- Drives a servo's output gear and carries the wheel that turns it.
- Datum: its lower end, resting on a bronze washer of 3.5 mm; heights upward, mm.
- Runs on a hardened pin of 1.99.
- Output gear: hardened steel, 42 teeth, module 0.4, 20 degrees, shift −0.4, on 11.0 centres, from 0 to 3.5.
- Carried wheel: steel, bore 5.2, from 4.1 to 6.1.
- A thrust flange waits at 6.45 and allows 0.25 of lift.
- On the other side, 9.0 away, turns a hub of 10 diameter, up to 3.5.
- 0.22 N m at stall (0.708 at the output gear × 13 / 42), in both directions; about 720 rpm; greased. Slack here is felt directly at the horn.
- 20,000 a year, one in each servo.

At stall the teeth carry about 220 / 2.6 = 85 N. The pinion is 42CrMo4 at 52 HRC.

It has 13 teeth of module 0.4. A shift of +0.4 avoids undercut and balances the output gear's −0.4, so the centres stay at 11.0 mm. The tips reach 6.32 mm and clear the neighbouring hub by 0.84 mm. Each tooth is thinned by only 0.015 mm to keep slack small.

The teeth are hobbed through the whole 6.2 mm. The upper 2.1 mm is ground down to 5.23 mm, and its tooth stubs press into the wheel's 5.2 mm bore. That end stands 0.1 mm above the wheel to meet the thrust flange. The 2.03 mm bore runs the full length on the pin, which steadies the gear against tilting, with 1.2 mm of steel under the roots.

The part in build123d (millimetres):

```python
"""Third pinion, drawn upside down: z = 0 is its upper end, which sits in the wheel, and z = 6.2 its lower end, the brief's datum."""

import math
from collections import namedtuple
from build123d import *

FLOOR_Z, FLOOR_T = 21.7, 1.1
FLOOR_TOP = FLOOR_Z + FLOOR_T
PRESSURE_ANGLE, BACKLASH, CLOSE_BACKLASH = 20, 0.025, 0.015  # backlash off each tooth; the last two meshes, which the horn feels, are cut close
Gear = namedtuple("Gear", "module teeth shift backlash", defaults=[BACKLASH])
THIRD_PINION = Gear(0.4, 13, 0.4, CLOSE_BACKLASH)
FIRST_FACE, SECOND_FACE, THIRD_FACE, OUTPUT_FACE = 1.0, 1.3, 2.0, 3.5
THIRD_BORE = 5.2
SPIGOT_PRESS, LEAD_IN, EDGE, PINION_CHAMFER = 0.03, 0.2, 0.1, 0.3
RUNNING_BORE = 2.03
BUSH_FLANGE_T = 0.3
GEAR_GAP = 0.6
PINION_PROUD = 0.1
DECK_BUSH_Z = FLOOR_TOP + 0.1
FIRST_PINION_Z = DECK_BUSH_Z + BUSH_FLANGE_T
FIRST_WHEEL_Z = FIRST_PINION_Z + PINION_PROUD
SECOND_WHEEL_Z = OUTPUT_Z = FIRST_WHEEL_Z + FIRST_FACE + GEAR_GAP
THIRD_PINION_Z = OUTPUT_WHEEL_Z = SECOND_WHEEL_Z + SECOND_FACE + GEAR_GAP
THIRD_WHEEL_Z = OUTPUT_WHEEL_Z + OUTPUT_FACE + GEAR_GAP
STACK_TOP = THIRD_WHEEL_Z + THIRD_FACE + PINION_PROUD
THIRD_PINION_L = STACK_TOP - THIRD_PINION_Z


def polar(radius, degrees):
    return radius * math.cos(math.radians(degrees)), radius * math.sin(math.radians(degrees))


def tip_d(gear):
    return gear.module * (gear.teeth + 2 + 2 * gear.shift)


def side_view(points):
    """A polygon of (x, z) points on the XZ plane, through the gear's axis."""
    with BuildSketch(Plane.XZ) as view:
        with BuildLine():
            Polyline(*points, close=True)
        make_face()
    return view.sketch


def tooth_gaps(gear, z=0.0):
    """The spaces between the involute teeth of a gear, with a tooth on +x."""
    m, angle = gear.module, math.radians(PRESSURE_ANGLE)
    pitch = m * gear.teeth / 2
    base, root, over = pitch * math.cos(angle), pitch - m * (1.25 - gear.shift), tip_d(gear) / 2 + 0.1 * m
    half_tooth = (m * (math.pi / 2 + 2 * gear.shift * math.tan(angle)) - gear.backlash) / (2 * pitch)

    def flank(radius, side):
        roll = math.acos(min(base / radius, 1))
        half_gap = math.pi / gear.teeth - half_tooth - (math.tan(angle) - angle) + (math.tan(roll) - roll)
        return polar(radius, side * math.degrees(half_gap))

    foot = root + 0.2 * m
    start = base if base > foot + 0.1 * m else foot
    with BuildSketch() as gap:
        with BuildLine():
            ThreePointArc(flank(foot, -1), (root, 0), flank(foot, 1))
            for side in (-1, 1):
                if start > foot:
                    Line(flank(foot, side), flank(start, side))
                ThreePointArc(flank(start, side), flank((start + over) / 2, side), flank(over, side))
            ThreePointArc(flank(over, -1), (over, 0), flank(over, 1))
        make_face()
    with BuildSketch(Plane.XY.offset(z)) as gaps:
        with PolarLocations(0, gear.teeth, start_angle=180 / gear.teeth):
            add(gap.sketch)
    return gaps.sketch


def bore_wall(diameter, z0, z1):
    """A chamfered bore, from its top down, as (radius, height) points."""
    r = diameter / 2
    return [(r + EDGE, z1), (r, z1 - EDGE), (r, z0 + EDGE), (r + EDGE, z0)]


THIRD_SPIGOT_L = THIRD_PINION_Z + THIRD_PINION_L - THIRD_WHEEL_Z
gear = THIRD_PINION
length = THIRD_PINION_L
spigot_l = THIRD_SPIGOT_L
wheel_bore = THIRD_BORE

tip, spigot = tip_d(gear) / 2, (wheel_bore + SPIGOT_PRESS) / 2
with BuildPart() as part:
    revolve(side_view([(spigot - EDGE, 0), (spigot, LEAD_IN), (spigot, spigot_l), (tip, spigot_l), (tip, length - PINION_CHAMFER), (tip - PINION_CHAMFER, length), *bore_wall(RUNNING_BORE, 0, length)]), Axis.Z)
    extrude(tooth_gaps(gear), length, mode=Mode.SUBTRACT)

result = part.part
```
